Each leg of a small trotting robot ends in a nylon face, 33 mm high and 26 mm wide with 8 mm corners, from which a half-round tongue stands out 12 mm; the tongue is 24 mm high and 19 mm wide at its root, and a small ridge on either side makes it 21.2 mm wide 3 mm out. The tongue is cored out from the leg's front, through an opening of about 8 x 11 mm; its back and its tip, which are toward the floor, are closed. A piece is needed there that grips hard floors and carpet and softens each step under 52.5 N. The leg meets the floor anywhere between nearly flat and upright, and leans up to 35° sideways. Four a robot make 20,000 a year.

Grip and cushioning point to rubber; I compression-mould a cap in natural rubber.

The leg's angle to the floor changes through nearly a right angle, so the tread is a half circle of 16.5 mm radius, which continues the leg's end face and rolls evenly. Its edges are rounded 8 mm for the sideways lean. Over the tongue's half-round the rubber is 3.9 to 4.7 mm thick, so it cushions much alike at every angle from flat to upright, where the tongue's closed back and tip bear it.

Seventeen ribs, 0.6 mm high and 10° apart, run across the tread for grip.

Inside, the cavity copies the tongue and its ridges. The cap stretches about 13% to pass them, from 18.7 to 21.2 mm, both when it is stripped from the mould's core and when it is fitted. It is then bonded, and the ridges back up the glue.

CAD program (FreeCAD, mm):

```python
"""Foot."""

from math import radians, sin, sqrt, tan

import FreeCAD as App
import Part
from FreeCAD import Vector

DRAFT = 1
SHANK = 160
SHANK_RISE = 4
FOOT_X = -sqrt(SHANK**2 - SHANK_RISE**2)
FOOT_R, FOOT_W, FOOT_ROUND, TREAD = 16.5, 26, 8, 0.6
TONGUE = [(0, 12, 19, 4), (3, 11.6, 18.7, 4), (6.5, 10, 18.3, 4), (9.5, 7.3, 17, 4), (12, 4, 14, 3)]  # half-round, in the foot: depth, half height, width, corner
BARBS = [(3, 5.5, 21.2, 0.5), (5.5, 5.5, 18, 0.5)]  # one on each side of the tongue


def rounded_wire(corners):
    """A closed wire through corners, each a point and its radius, 0 for a sharp one."""
    count = len(corners)
    bends = []
    for i, (point, radius) in enumerate(corners):
        back = (corners[i - 1][0] - point).normalize()
        ahead = (corners[(i + 1) % count][0] - point).normalize()
        half_angle = back.getAngle(ahead) / 2
        length = radius / tan(half_angle)
        middle = point + (back + ahead).normalize() * (radius / sin(half_angle) - radius)
        bends.append((point + back * length, middle, point + ahead * length))

    edges = []
    for i, (start, middle, end) in enumerate(bends):
        if corners[i][1] > 0:
            edges.append(Part.Arc(start, middle, end).toShape())
        edges.append(Part.LineSegment(end, bends[(i + 1) % count][0]).toShape())
    return Part.Wire(edges)


def shank_loft(rows):
    """A body through rows along x, drafted both ways from the parting."""
    sections = []
    for x, back, front, width, corner in rows:
        half = [
            (width / 2 - abs(y - SHANK_RISE) * tan(radians(DRAFT)), y, radius)
            for y, radius in ((back, corner), (SHANK_RISE, 0), (front, corner))
        ]
        outline = half + [(-w, y, radius) for w, y, radius in reversed(half)]
        sections.append(rounded_wire([(Vector(x, y, w), radius) for w, y, radius in outline]))
    return Part.makeLoft(sections, True, True)


def tongue():
    body, barbs = (shank_loft([(FOOT_X - x, SHANK_RISE - r, SHANK_RISE + r, *rest) for x, r, *rest in rows]) for rows in (TONGUE, BARBS))
    return body.fuse(barbs)


def make_foot():
    """A ribbed cap that is stretched over the tongue's barbs and bonded.

    The origin is on the knee's axis, at the leg's other end. The nylon face lies at x = FOOT_X, with its middle
    at y = SHANK_RISE; the tongue points to -x, and the leg's front is +y.
    """
    origin = Vector(FOOT_X, SHANK_RISE, 0)
    axis = Vector(0, 0, 1)
    profile = rounded_wire([
        (Vector(0, 0, -FOOT_W / 2), 0),
        (Vector(0, FOOT_R, -FOOT_W / 2), FOOT_ROUND),
        (Vector(0, FOOT_R, FOOT_W / 2), FOOT_ROUND),
        (Vector(0, 0, FOOT_W / 2), 0),
    ])
    foot = Part.Face(profile).revolve(Vector(0, 0, 0), axis, 180)

    rib_w = FOOT_W - 3
    rib_profile = rounded_wire([
        (Vector(FOOT_R - 7, 0, -rib_w / 2), 0),
        (Vector(FOOT_R + TREAD, 0, -rib_w / 2), FOOT_ROUND - 1),
        (Vector(FOOT_R + TREAD, 0, rib_w / 2), FOOT_ROUND - 1),
        (Vector(FOOT_R - 7, 0, rib_w / 2), 0),
    ])
    rib = Part.Face(rib_profile).revolve(Vector(0, 0, 0), axis, 6)
    ribs = [rib.rotated(Vector(0, 0, 0), axis, 97 + 10 * i) for i in range(17)]
    foot = foot.multiFuse(ribs).removeSplitter().translated(origin)

    return foot.cut(tongue())


result = make_foot()
Part.show(result)
```
